Please design the housing for the outer end of a fishing reel's 10 mm crank shaft.

Datum: the side plate's face, centred on the shaft, x toward the spool axis. The plate has a 21.99 mm bore, free for 5.3 mm above a bearing's outer ring, which you keep in place. It has M2.5 tapped holes at 16 mm radius, at 45, 153, 207 and 315°.

Carry two 10 x 14 x 12 roller clutches, end to end below 19 mm, and a 10 x 19 x 5 bearing from 19 mm up. A ring with a 20.96 mm bore presses on at 10 to 14.7 mm. A turning sleeve with a 21.7 mm bore covers you from 15 mm up, sealed by a 20 x 1 O-ring at 16.5 mm. A 24.4 mm lever hub turns about x = 26.4 mm.

Loads: 14.3 Nm through the clutches, 440 N sideways on the bearing. Salt spray; 1,200 a year.

The seats and the neck share the shaft's axis, so the housing is a turned part: 6061-T6 from 42 mm bar, then milled, drilled and anodised. A spigot 5.3 mm long centres it in the plate and keeps the lower bearing down.

The foot flares to 40.6 mm across to reach the screws. Each screw sits at the bottom of a 5 mm hole, on a 1.3 mm floor. If the screws alone carry the 14.3 Nm, each takes 14,300 / 16 / 4 = 223 N. Seven more holes, of 5 and 3.5 mm, lighten the flare. A 25.4 mm round bite clears the lever's hub by 0.5 mm.

The neck is 21 mm across. Its wall is 3.5 mm round the clutches but only 1 mm round the outer bearing. The O-ring's groove is therefore cut over the clutches, where 3 mm remains. Over the bearing it would leave 0.5 mm.

The clutches set the neck's length. One of this size is rated at about 5.3 Nm, so the brief's two would hold 10.6 Nm, 3.7 Nm short of the 14.3 Nm; if they slipped, only the reel's pawl would hold the crank. The housing therefore takes a third clutch, for 15.9 Nm in all. The three sit end to end below 31 mm, the outer bearing from 31 mm up, and the neck ends at 35.7 mm.

That puts the bearing 12 mm further out than the brief has it, which the lead engineer has to agree to. The designers of the shaft and the sleeve are asked to make each 12 mm longer; the crank's arm then sits 12 mm further out too.

The model, in CadQuery:

```python
"""Drive housing."""

import math

import cadquery as cq

FRAME_R = 32.5
TOP = 23
MODULE = 0.6
GEAR_TEETH = 76
PINION_TEETH = 12
CENTRES = MODULE * (GEAR_TEETH + PINION_TEETH) / 2
GEAR_Z = 8.4
GEAR_WEB = 1
DRIVE_D = 10
RATCHET_T = 2
SHIM_T = 0.3
OUTER_Z = 54  # leaves room for three clutches
NECK_D = 21
TRUMPET_R = 20.3
TRUMPET_H = 10
COLLAR_R = 12.2
TEAR_R, TEAR_LARGE, TEAR_SMALL, TEAR_FLOOR = 16, (45, 99, 153, 207, 261, 315), (72, 126, 180, 234, 288), 1.3
HOUSING_SCREWS = (45, 153, 207, 315)
SEAL_D = 20
SEAL_AT = 16.5
HUB_R = 12.2
INNER_BEARING, OUTER_BEARING = (DRIVE_D, 22, 6), (DRIVE_D, 19, 5)
INNER_FIT, OUTER_FIT = (b[1] - 0.01 for b in (INNER_BEARING, OUTER_BEARING))
CLUTCH_FIT = 13.97
LEAD_IN = 0.3
RATCHET_Z = GEAR_Z + GEAR_WEB
SQUARE_Z = RATCHET_Z + RATCHET_T
INNER_Z = SQUARE_Z + SHIM_T


def rods(d, z0, z1, points):
    return cq.Workplane("XY", origin=(0, 0, z0)).pushPoints(points).circle(d / 2).extrude(z1 - z0)


def seat(d, floor, mouth):
    """A bearing's bore, with a lead-in."""
    return (
        cq.Workplane("XZ")
        .polyline([(0, floor), (d / 2, floor), (d / 2, mouth - LEAD_IN), (d / 2 + LEAD_IN, mouth), (0, mouth)])
        .close()
        .revolve(360, (0, 0, 0), (0, 1, 0))
    )


def around(r, angles):
    return [(r * math.cos(math.radians(a)), r * math.sin(math.radians(a))) for a in angles]


low, high, neck, spigot = INNER_Z + INNER_BEARING[2] - TOP, OUTER_Z - TOP, NECK_D / 2, INNER_FIT / 2 - 0.01
top = high + OUTER_BEARING[2] - 0.3

housing = (
    cq.Workplane("XZ")
    .moveTo(0, low)
    .lineTo(spigot, low)
    .lineTo(spigot, 0)
    .lineTo(TRUMPET_R, 0)
    .lineTo(TRUMPET_R, 0.6)
    .radiusArc((COLLAR_R + 0.2, TRUMPET_H), 22)
    .lineTo(neck, TRUMPET_H)
    .lineTo(neck, top - 0.3)
    .lineTo(neck - 0.3, top)
    .lineTo(0, top)
    .close()
    .revolve(360, (0, 0, 0), (0, 1, 0))
)
housing = (
    housing.cut(rods(2 * HUB_R + 1, 0, TRUMPET_H, [(CENTRES, 0)]))
    .cut(rods(5, TEAR_FLOOR, TRUMPET_H, around(TEAR_R, TEAR_LARGE)))
    .cut(rods(3.5, TEAR_FLOOR, TRUMPET_H, around(TEAR_R, TEAR_SMALL)))
)

# screws, seal, clutches and outer bearing
seal_groove = (
    cq.Workplane("XY", origin=(0, 0, SEAL_AT - 0.7))
    .circle(FRAME_R)
    .circle(SEAL_D / 2)
    .extrude(1.4)
)
housing = (
    housing.cut(rods(2.7, 0, TEAR_FLOOR, around(TEAR_R, HOUSING_SCREWS)))
    .cut(seal_groove)
    .cut(seat(CLUTCH_FIT, low, high))
    .cut(seat(OUTER_FIT, high, top))
)

result = housing
```
